Every stroke of a 60 kN staking press ends when its punch slide strikes a stop on the nest block, and the height of that stop fixes how deep the punches go. The slide's flat face must halt 3 mm from the block's; both are unhardened C45 steel, and the block offers a reamed hole, 10 mm in diameter and 11 mm deep, on the press axis. Punches 16 mm thick stand 37 mm to either side, the slide arrives at about 40 mm/s, a press set too deep can load the stop with 75 kN, and twenty pieces are made a year.

Wear here would change the depth of every dent. The pad is therefore turned from O1 tool steel, hardened, and ground on its face and pin.

Its diameter follows from the softer steel on both sides. A 24 mm head with a 0.5 mm chamfer touches the slide over a 23 mm circle: 60,000 / 415 = 144 MPa. Underneath, the hole and its lead-in leave a ring from 11 to 24 mm: 60,000 / 357 = 168 MPa. A 75 kN stall raises these to 181 and 210 MPa, still below the yield of C45. The head also stays well clear of the punches.

The head is 3 mm thick, as the gap demands. A 10 mm pin with 0.02 mm of interference holds it without a screw. The pin is 10 mm long in an 11 mm hole, so the head seats before the pin bottoms, and its tapered end starts it straight.

The model, in build123d:

```python
"""Stop pad."""

from build123d import *

PIN_FIT = 0.02
PAD_D, PAD_T, PAD_PIN_D, PAD_PIN_L = 24, 3, 10, 10


def outline(points):
    """A sketch through corners (u, v) or (u, v, radius)."""
    with BuildSketch() as sketch:
        with BuildLine():
            Polyline(*[p[:2] for p in points], close=True)
        make_face()
        for u, v, r in [p for p in points if len(p) > 2 and p[2]]:
            fillet(sketch.vertices().sort_by_distance((u, v, 0))[0], r)
    return sketch.sketch


STOP_PAD_SECTION = [(PAD_D / 2 - 0.5, -PAD_T), (PAD_D / 2, 0.5 - PAD_T), (PAD_D / 2, 0), ((PAD_PIN_D + PIN_FIT) / 2, 0),
                    ((PAD_PIN_D + PIN_FIT) / 2, PAD_PIN_L - 1), (PAD_PIN_D / 2 - 1, PAD_PIN_L)]
section = [(0, -PAD_T), *STOP_PAD_SECTION, (0, PAD_PIN_L)]

with BuildPart() as part:
    revolve(Plane.XZ * outline(section), Axis.Z)

result = part.part
```
